In a leg actuator, a ball nut pushes a forked link through this piece, which also rides on a guide carriage. Six are needed a year.

Datum: the link's pivot axis where it crosses the screw axis; x along the screw to the motor, y to the guide, z along the pivot.

- Screw: 12 mm, passes right through.
- Ball nut: flange against x = 24, four M3 on a 32 mm circle, at y ±8, z ±13.9.
- Carriage: face at y = 15, four M3 threads 4 deep at x ±7.5, z ±10.
- Fork: two arms, z 13.1 to 18.6 with bush collars, eyes of 10 mm radius, on 8 mm pins. The arms leave toward -x, sloping 1 to 23 degrees to -y.
- Housing cheeks: z ±26.
- End stops meet it at x = -12 and x = 24, beyond z ±21.
- Thrust 2.8 kN; stop impact 6 kN over both sides.
- Dry, greased, indoors.

The link must push through the screw's axis, or the thrust would tip the carriage. So each fork arm gets its own slot, 6.6 mm wide, and its pin is held on both sides of the eye: 5.5 mm deep inside and 5.9 outside. At its steepest, 23 degrees, the link takes 2.8 / cos 23 = 3.04 kN, so each pin carries 1.52 kN, which is 1,520 / (8 x 11.4) = 17 MPa in the seats.

The pin seats are blind. Their floors stop the pins 1 mm short of the 13 mm screw hole, and the cheeks, 0.5 mm away, keep them from backing out. The slots run through from top to bottom, so the sloping link never touches.

The outer ears reach forward to x = -12 and take the stops. At 3 kN each, the section beside the pin hole sees 3,000 / (5.9 x 19) = 27 MPa.

I mill it from 7075. The two seats of each pin are reamed together, so that they line up. Carriage screws pass through the full 27 mm height and can be reached from the open side.

The model, in CadQuery:

```python
"""Nut block. Each arm of the fork lies in a slot, so that its pin is held at both ends: on a floor inside, and by the housing's cheek outside"""

import math
import cadquery as cq

BAY_HALF = 26
RAIL_SEAT = 70
SCREW_AXIS = 42
SCREW_D = 12
FLANGE_PCD = 32
PIN_D = 8
GUIDE_H = 13
CARRIAGE_SCREWS = [(x, z) for x in (-7.5, 7.5) for z in (-10, 10)]
BLOCK_NOSE, BLOCK_STEP, BLOCK_FACE, BLOCK_HALF, BLOCK_EARS, BLOCK_BOTTOM = -12, 11, 24, 13, BAY_HALF - 0.5, -12  # from the trunnions
BLOCK_TOP, BLOCK_SLOT, TRUNNION_LENGTH = RAIL_SEAT - GUIDE_H - SCREW_AXIS, 6.6, 18
FLANGE_SCREWS = [(FLANGE_PCD / 2 * math.sin(math.radians(a)), FLANGE_PCD / 2 * math.cos(math.radians(a))) for a in (30, 150, 210, 330)]
LEAD_IN = 0.4
PITCH = {3: 0.5, 4: 0.7, 5: 0.8, 6: 1, 8: 1.25}

body = cq.Workplane("XY", origin=(BLOCK_NOSE, BLOCK_BOTTOM, -BLOCK_EARS)).box(
    BLOCK_FACE - BLOCK_NOSE, BLOCK_TOP - BLOCK_BOTTOM, 2 * BLOCK_EARS, centered=False
)

# slots for the arms of the fork
for z in (BLOCK_HALF, -BLOCK_HALF - BLOCK_SLOT):
    body = body.cut(
        cq.Workplane("XY", origin=(BLOCK_NOSE, BLOCK_BOTTOM, z)).box(
            BLOCK_STEP - BLOCK_NOSE, BLOCK_TOP - BLOCK_BOTTOM, BLOCK_SLOT, centered=False
        )
    )

# reamed trunnion holes, with a lead-in
for plane, z in (("XY", BLOCK_EARS), ("YX", -BLOCK_EARS)):
    body = (
        body.copyWorkplane(cq.Workplane(plane, origin=(0, 0, z)))
        .pushPoints([(0, 0)])
        .cskHole(PIN_D - 0.02, PIN_D - 0.02 + 2 * LEAD_IN, 90, depth=TRUNNION_LENGTH)
    )

# passage for the screw, and tapped holes for its nut's flange
body = (
    body.copyWorkplane(cq.Workplane("YZ", origin=(BLOCK_FACE, 0, 0)))
    .pushPoints([(0, 0)])
    .hole(SCREW_D + 1)
    .pushPoints(FLANGE_SCREWS)
    .hole(3, 7.5)
    .pushPoints(FLANGE_SCREWS)
    .hole(3 - PITCH[3], 7.5 + 2 * PITCH[3])
)

# carriage screws
body = (
    body.copyWorkplane(cq.Workplane("XZ", origin=(0, BLOCK_BOTTOM, 0)))
    .pushPoints(CARRIAGE_SCREWS)
    .hole(3.4)
)

result = body
```
